- Roof, sides and back of a three-port module cage. Origin: middle port, module stop, board top; y runs rearward; mm.
- Modules 18.35 × 8.5, pitch 19, on a floor at z 0.6; latched at y −29.9. Push 60 N; pull 62.5 N a side.
- Board holes 1.05: x −28.5, y −30.1/−21.1/−12.1/−3.1/7.6; x 28.5, y −34.6/−25.6/−16.6/−7.6/3.1; y 10.6, x −21.2/−2.2/16.8.
- Dividers 0.25 thick, x ±9.5: lugs 1.7, 2 and 1 long at y −38.95/−35.8/9.15, 1 long at −24.5/−13.5/−2.5; rear spur z 2 to 4.
- Floor: eyes outside the walls, top edge z 3.65, y −25.6/−16.6 left, −21.1/−12.1 right. Flat lugs under the walls, top z 0.6: y −37 to −32.2 and −10 to −5.2 left, −32.5 to −27.7 and −5.5 to −3.2 right.
- Flange opening 57.5 × 9.6 from y −41.8; keys 2.4 wide, x ±4.4; back of its chin at y −39.1.
- Each heat sink: boss 13.7 × 29.4 from y −29.55; base 42 long from y −33.7. Its clip: foot top z 10.5, rear eye's bar z 6.7.
- 200,000 a year.

Latches, stops and press-fit pins all have to come out of the wall itself, so I use hard nickel silver, 0.25 mm, from a progressive die. It springs, yields at 620 MPa and needs no plating on its cut edges.

Each side wall has a latch flap 5.8 mm long, rooted at the front and leaning 6.5° inward, so a pull drives it further in. The stops are tabs 10 mm wide. A module on the floor pushes 1.0 mm below the middle of the roof sheet: 60 × 1.0 / 0.1042 = 576 MPa.

The pins have eyes 1.2 mm wide for the 1.05 mm holes, under shoulders 2.4 mm wide. The back folds down, and its two flaps lock over lances in the sides, so no corner needs welding.

The roof's windows leave each boss 0.15 mm at its sides and rear. One slot for each divider, at y −35.8, fits its lug within 0.04 mm and places it lengthwise; the others have 0.15 mm. Hooks and rear lances hold the clips.

The part in FreeCAD (millimetres):

```python
"""Shell. Roof, sides and rear wall in one piece; it leaves the die with the tabs at its mouth still straight.

Drawn as it is in the cage, with those tabs staked outward after the flange is on."""

from math import cos, pi, radians, sin, tan

import FreeCAD as App
import Part
from FreeCAD import Vector

T, R, SLIT = 0.25, 0.4, 0.3  # sheet, inside radius, width of reliefs
FIT, PLAY = 0.04, 0.15  # play a side: across a sheet's thickness, and between cut edges
PITCH = 19  # QSFP cage, SFF-8683: each port is 18.75 x 8.85 between its walls
PORTS = (-PITCH, 0, PITCH)
DIVIDERS = (-PITCH / 2, PITCH / 2)
WALL = 1.5 * PITCH  # middle of a side wall
FRONT, REAR = -41.8, 10.6  # mouth and gasket face; middle of the rear wall
FLOOR, ROOF = 0.6, 9.7  # upper faces
MID = (FLOOR + ROOF - T) / 2
EDGE, NOSE_EDGE = 0.25, 0.75  # lower edge of the walls, and of their nose in the flange
FLOOR_END = -3.2  # clear of the host's connectors
WALL_END = REAR - T / 2 - R
PIN_PITCH, TAIL, PIN_W, NECK, EYE_W, EYE_L, SHOULDER = 9, 2.2, 1.2, 0.9, 0.5, 1.7, 2.4
ROW_LEFT = [-30.1 + i * PIN_PITCH for i in range(4)] + [7.6]
ROW_RIGHT = [-34.6 + i * PIN_PITCH for i in range(4)] + [3.1]
REAR_PIN = -2.2  # from a port's middle: the nearer of the layout's two rear holes
ARCH_Y, ARCH_Z = (-1.5, 6.2), 1.2  # notch in the left wall, beside the connector
LATCH_TIP, LATCH_L, LATCH_W, LATCH_NOSE, LATCH_ANGLE, LATCH_GAP = -29.9, 5.8, 2.4, 1.8, 6.5, 0.6
LATCH_ROOT, LATCH_OFF = LATCH_TIP - LATCH_L, (LATCH_W + SLIT) / 2
STOP_W, STOP_H = 10, 1.4  # tab that hangs from the roof
WINDOW_W, WINDOW_L = 14, 30  # for the sink's boss
LANCE_L, LANCE_W, LANCE_RISE = 1.5, 1.5, 0.35
LOCK = (LANCE_L, LANCE_W, LANCE_RISE)
TAB_W = 3.4
TAB_CATCH = 3.5
LUG_W = 4.8
STUB_W = 1.2
FLAP_Y, FLAP_Z, EAR_Y, EAR_Z, EAR_R, EAR_CATCH = 9.2, (1.4, 9), 6.2, (2.1, 4.9), 0.4, 7.2
SPUR_Z = (2, 4)
FLARE_L, FLARE_ANGLE, FLARE_WIDE, FLARE_NARROW = 0.6, 45, 3.4, 2.2
PEG_L, PEGS_Y = 1, (-24.5, -13.5, -2.5)  # plain divider lugs
FLANGE_T = 2
PAD_X = 4.4
CHIN_L = 0.7
SEAT = 1
SEAT_W = 2.4
HEEL_Y, HEEL_L = FRONT + FLANGE_T + CHIN_L, 1.7
KEYS = ((FRONT + FLANGE_T + HEEL_L / 2, HEEL_L, PLAY, -1), (-35.8, 2, FIT, 1), (9.15, 1, PLAY, 1))
SINK_Y = -12.7
SINK_L = 42
HOOK_X, HOOK_W, HOOK_L = 2.4, 2.4, 1  # roof tabs curled over the clip's foot; their backs stop the sink
HOOK_Y, HOOK_Z = SINK_Y - SINK_L / 2 - PLAY - R - T, 2 * R
CATCH_W = 2.5
CATCH_Z = -3
CATCH = (LANCE_L, CATCH_W, LANCE_RISE)  # the eye's bar bears on the lance's tip, and is too thick to slip behind it

# Ways that a sheet or a section can face: its x, y and normal
XY = App.Rotation()
XZ = App.Rotation(Vector(1, 0, 0), Vector(0, 0, 1), Vector(0, -1, 0))
YZ = App.Rotation(Vector(0, 1, 0), Vector(0, 0, 1), Vector(1, 0, 0))


def prism(plane, outline, width):
    """A closed wire, drawn in the plane's own x and y, made solid with its middle on the plane."""
    solid = Part.Face(outline).extrude(Vector(0, 0, width))
    solid.Placement = plane * App.Placement(Vector(0, 0, -width / 2), App.Rotation())
    return solid


def span(sheet, u0, u1, v0, v1):
    """A rectangle of sheet between limits, its middle on the plane."""
    box = Part.makeBox(u1 - u0, v1 - v0, T, Vector(u0, v0, -T / 2))
    box.Placement = sheet
    return box


def strip(section, points, width):
    """Bent sheet whose middle runs through points on the plane; R is the inside radius."""
    points = [Vector(*p) for p in points]
    ways = [(b - a).normalize() for a, b in zip(points, points[1:])]
    middle = [(points[0], ways[0])]
    for corner, into, out in zip(points[1:], ways, ways[1:]):
        half = into.getAngle(out) / 2
        setback = (R + T / 2) * tan(half)
        inset = (R + T / 2) * (1 / cos(half) - 1)
        middle += [
            (corner - into * setback, into),
            (corner + (out - into).normalize() * inset, (into + out).normalize()),
            (corner + out * setback, out),
        ]
    middle.append((points[-1], ways[-1]))

    left = [p + Vector(-w.y, w.x) * (T / 2) for p, w in middle]
    right = [p - Vector(-w.y, w.x) * (T / 2) for p, w in middle]
    outline = []
    for line, end in ((left, right[-1]), (right[::-1], left[0])):
        for i in range(0, len(line), 3):
            outline.append(Part.LineSegment(line[i], line[i + 1]))
            if i + 3 < len(line):  # every second stretch is a bend
                outline.append(Part.Arc(line[i + 1], line[i + 2], line[i + 3]))
        outline.append(Part.LineSegment(line[-1], end))
    return prism(section, Part.Wire([e.toShape() for e in outline]), width)


def tab_plane(at, along, out):
    """Section plane of a tab: x along the tab, y the way it is bent."""
    along, out = Vector(*along), Vector(*out)
    return App.Placement(Vector(*at), App.Rotation(along, out, along.cross(out)))


def tabs(body, planes, length, width, angle, gap=0):
    """Slit tabs with their roots on the planes' origins, bent by angle, in the body."""
    root = [(-SLIT, 0), (0, 0)] if angle else [(-SLIT, 0)]
    tip = (length * cos(radians(angle)), length * sin(radians(angle)))
    for plane in planes:
        slot = Part.makeBox(
            SLIT + length + gap, T, width + 2 * SLIT, Vector(-SLIT, -T / 2, -width / 2 - SLIT)
        )
        slot.Placement = plane
        body = body.cut(slot).fuse(strip(plane, root + [tip], width))
    return body


def lances(body, places, length, width, rise):
    """Sheared ramps in the body; places: tip, way along, way out."""

    def ramp(plane, lift):
        corners = [(-length, -T / 2), (0, lift - T / 2), (0, lift + T / 2), (-length, T / 2)]
        return prism(plane, Part.makePolygon([Vector(*p) for p in corners + corners[:1]]), width)

    for place in places:
        plane = tab_plane(*place)
        body = body.cut(ramp(plane, 0)).fuse(ramp(plane, rise))
    return body


def taper():
    """What a latch's outer edge loses toward its nose; its inner edge stays by the port's mid-height."""
    edge, end = -LATCH_W / 2, LATCH_L + PLAY
    corners = [(SLIT, edge), (end, edge), (end, LATCH_W / 2 - LATCH_NOSE)]
    outline = Part.makePolygon([Vector(x, -1, z) for x, z in corners + corners[:1]])
    return Part.Face(outline).extrude(Vector(0, 2, 0))


def latches(body, walls):
    """Module latches; walls: x, and the way that the latch leans."""
    for x, way in walls:
        root = tab_plane((x, LATCH_ROOT, MID + way * LATCH_OFF), (0, 1, 0), (way, 0, 0))
        body = tabs(body, [root], LATCH_L / cos(radians(LATCH_ANGLE)), LATCH_W, LATCH_ANGLE, LATCH_GAP)
        loss = taper()
        loss.Placement = root
        body = body.cut(loss)
    return body


def hook(at):
    """A tab of the roof, curled up and forward from under the sink."""
    outer = Part.Arc(Vector(0, -T), Vector(R + T, R), Vector(0, HOOK_Z + T)).toShape()
    tip = Part.makePolygon(
        [Vector(0, HOOK_Z + T), Vector(-HOOK_L, HOOK_Z + T), Vector(-HOOK_L, HOOK_Z), Vector(0, HOOK_Z)]
    )
    inner = Part.Arc(Vector(0, HOOK_Z), Vector(R, R), Vector(0, 0)).toShape()
    root = Part.makePolygon([Vector(0, 0), Vector(-SLIT, 0), Vector(-SLIT, -T), Vector(0, -T)])
    return prism(App.Placement(at, YZ), Part.Wire([outer, tip, inner, root]), HOOK_W)


def flares(body, places, width, staked):
    """Tabs at the mouth, staked outward into the flange; places: x, z and the way out."""
    planes = [tab_plane((x, FRONT + FLARE_L, z), (0, -1, 0), out) for x, z, out in places]
    return tabs(body, planes, FLARE_L, width, FLARE_ANGLE * staked)


def pins(sheet, row):
    """Eye-of-needle pins under shoulders that seat on the board."""
    v = PIN_W - TAIL
    r, half = EYE_W / 2, (EYE_L - EYE_W) / 2
    normal = sheet.Rotation.multVec(Vector(0, 0, T / 2))
    solids, slots = [], []
    for u in row:
        solids.append(span(sheet, u - SHOULDER / 2, u + SHOULDER / 2, 0, FLOOR))
        solids.append(span(sheet, u - NECK / 2, u + NECK / 2, -FLOOR, FLOOR))
        ellipse = Part.Ellipse(Vector(u, v + PIN_W), Vector(u + PIN_W / 2, v), Vector(u, v))
        needle = Part.Face(Part.Wire([ellipse.toShape()]))
        needle.Placement = sheet
        solids += [needle.extrude(normal), needle.extrude(-normal)]

        a, b = Vector(u - r, v - half), Vector(u + r, v - half)
        c, d = Vector(u + r, v + half), Vector(u - r, v + half)
        eye = [
            Part.Arc(a, Vector(u, v - half - r), b),
            Part.LineSegment(b, c),
            Part.Arc(c, Vector(u, v + half + r), d),
            Part.LineSegment(d, a),
        ]
        slots.append(prism(sheet, Part.Wire([e.toShape() for e in eye]), T))
    return solids[0].multiFuse(solids[1:]).cut(slots)


def floor_locks(side):
    """Places of the bottom plate's tabs and flat lugs on one side: between that wall's pins."""
    row = ROW_RIGHT if side < 0 else ROW_LEFT
    return row[1:3], (row[0], row[3])


def side_wall(side):
    """The left (-1) or right (1) wall."""
    uprights, lugs = floor_locks(side)
    sheet = App.Placement(Vector(side * WALL, 0, 0), YZ)
    wall = span(sheet, FRONT, WALL_END, EDGE, ROOF - T - R)
    wall = wall.cut(span(sheet, FRONT, HEEL_Y, 0, NOSE_EDGE))
    wall = wall.fuse(span(sheet, HEEL_Y, HEEL_Y + HEEL_L, 0, FLOOR))  # the flange's chin bears on this heel
    if side < 0:
        wall = wall.cut(span(sheet, *ARCH_Y, 0, ARCH_Z))
    for y in lugs:
        wall = wall.cut(span(sheet, y - LUG_W / 2 - PLAY, min(y + LUG_W / 2, FLOOR_END) + PLAY, 0, FLOOR))
    for y in uprights:
        wall = wall.cut(span(sheet, y - TAB_W / 2 - SLIT, y + TAB_W / 2 + SLIT, 0, FLOOR + R))
        wall = wall.fuse(span(sheet, y - STUB_W / 2, y + STUB_W / 2, 0, FLOOR + R))
    return wall.fuse(pins(sheet, ROW_LEFT if side < 0 else ROW_RIGHT))


LOCKS = [((s * WALL, y, TAB_CATCH), (0, 0, 1), (s, 0, 0)) for s in (-1, 1) for y in floor_locks(s)[0]]
LOCKS += [((s * WALL, EAR_CATCH, sum(EAR_Z) / 2), (0, -1, 0), (s, 0, 0)) for s in (-1, 1)]
CATCHES = [((x, REAR, ROOF + CATCH_Z), (0, 0, -1), (0, 1, 0)) for x in PORTS]
staked = True

roof, knee = ROOF - T / 2, ROOF - T - 2 * R
flap = WALL + T + FIT

# Roof and sides
shell = strip(
    App.Placement(Vector(0, (FRONT + WALL_END) / 2, 0), XZ),
    [(-WALL, knee), (-WALL, roof), (WALL, roof), (WALL, knee)],
    WALL_END - FRONT,
)
for side in (-1, 1):
    shell = shell.fuse(side_wall(side))

# Rear wall
shell = shell.fuse(
    strip(
        App.Placement(Vector(0, 0, 0), YZ),
        [(WALL_END - 1, roof), (REAR, roof), (REAR, knee)],
        2 * (WALL - T / 2 - R - SLIT),
    )
)
sheet = App.Placement(Vector(0, REAR, 0), XZ)
rear = span(sheet, -WALL + 1, WALL - 1, EDGE, FLAP_Z[1]).fuse(pins(sheet, [x + REAR_PIN for x in PORTS]))
for x in DIVIDERS:
    rear = rear.cut(span(sheet, x - T / 2 - FIT, x + T / 2 + FIT, 0, SPUR_Z[1] + PLAY))
shell = shell.fuse(rear)

# Its flaps, locked on the sides
for side in (-1, 1):
    corner = [(side * (WALL - 1), REAR), (side * flap, REAR), (side * flap, FLAP_Y)]
    shell = shell.fuse(
        strip(App.Placement(Vector(0, 0, sum(FLAP_Z) / 2), XY), corner, FLAP_Z[1] - FLAP_Z[0])
    )
    sheet = App.Placement(Vector(side * flap, 0, 0), YZ)
    ear = span(sheet, EAR_Y, FLAP_Y, *EAR_Z)
    corners = [e for e in ear.Edges if e.Length < EAR_R and all(v.Y < EAR_Y + EAR_R for v in e.Vertexes)]
    ear = ear.makeFillet(EAR_R, corners)
    middle = sum(EAR_Z) / 2
    opening = span(
        sheet,
        EAR_CATCH - PLAY,
        EAR_CATCH + LANCE_L + PLAY,
        middle - LANCE_W / 2 - PLAY,
        middle + LANCE_W / 2 + PLAY,
    )
    shell = shell.fuse(ear.cut(opening))


# Openings in the roof
def openings(points, width, length):
    """Rectangles through the roof, centred on points."""
    return [Part.makeBox(width, length, T, Vector(x - width / 2, y - length / 2, ROOF - T)) for x, y in points]


stop_l = T + R + SLIT
hook_l = pi * (R + T / 2) + HOOK_L + 2 * SLIT
hooks = [(x + s * HOOK_X, HOOK_Y) for x in PORTS for s in (-1, 1)]
shell = shell.cut(openings([(x, -WINDOW_L / 2) for x in PORTS], WINDOW_W, WINDOW_L))
shell = shell.cut(openings([(x, stop_l / 2) for x in PORTS], STOP_W + 2 * SLIT, stop_l))
shell = shell.cut(openings([(x, y - SLIT + hook_l / 2) for x, y in hooks], HOOK_W + 2 * SLIT, hook_l))
for y, length, play, _ in KEYS:  # the close slot places the divider's latches
    shell = shell.cut(openings([(x, y) for x in DIVIDERS], T + 2 * FIT, length + 2 * play))
shell = shell.cut(openings([(x, y) for x in DIVIDERS for y in PEGS_Y], T + 2 * FIT, PEG_L + 2 * PLAY))
shell = shell.cut(openings([(x, FRONT + SEAT / 2) for x in (-PAD_X, PAD_X)], SEAT_W + 2 * PLAY, SEAT))

# Hard stops, and the clips' hooks
for x in PORTS:
    stop = [(1, roof), (T / 2, roof), (T / 2, ROOF - T - STOP_H)]
    shell = shell.fuse(strip(App.Placement(Vector(x, 0, 0), YZ), stop, STOP_W))
for x, y in hooks:
    shell = shell.fuse(hook(Vector(x, y, ROOF)))
shell = latches(shell, [(-WALL, 1), (WALL, -1)])
shell = flares(shell, [(s * WALL, MID, (s, 0, 0)) for s in (-1, 1)], FLARE_NARROW, staked)
shell = flares(shell, [(x, roof, (0, 0, 1)) for x in DIVIDERS], FLARE_WIDE, staked)
shell = lances(shell, LOCKS, *LOCK)
shell = lances(shell, CATCHES, *CATCH)

result = shell.removeSplitter()
Part.show(result)
```
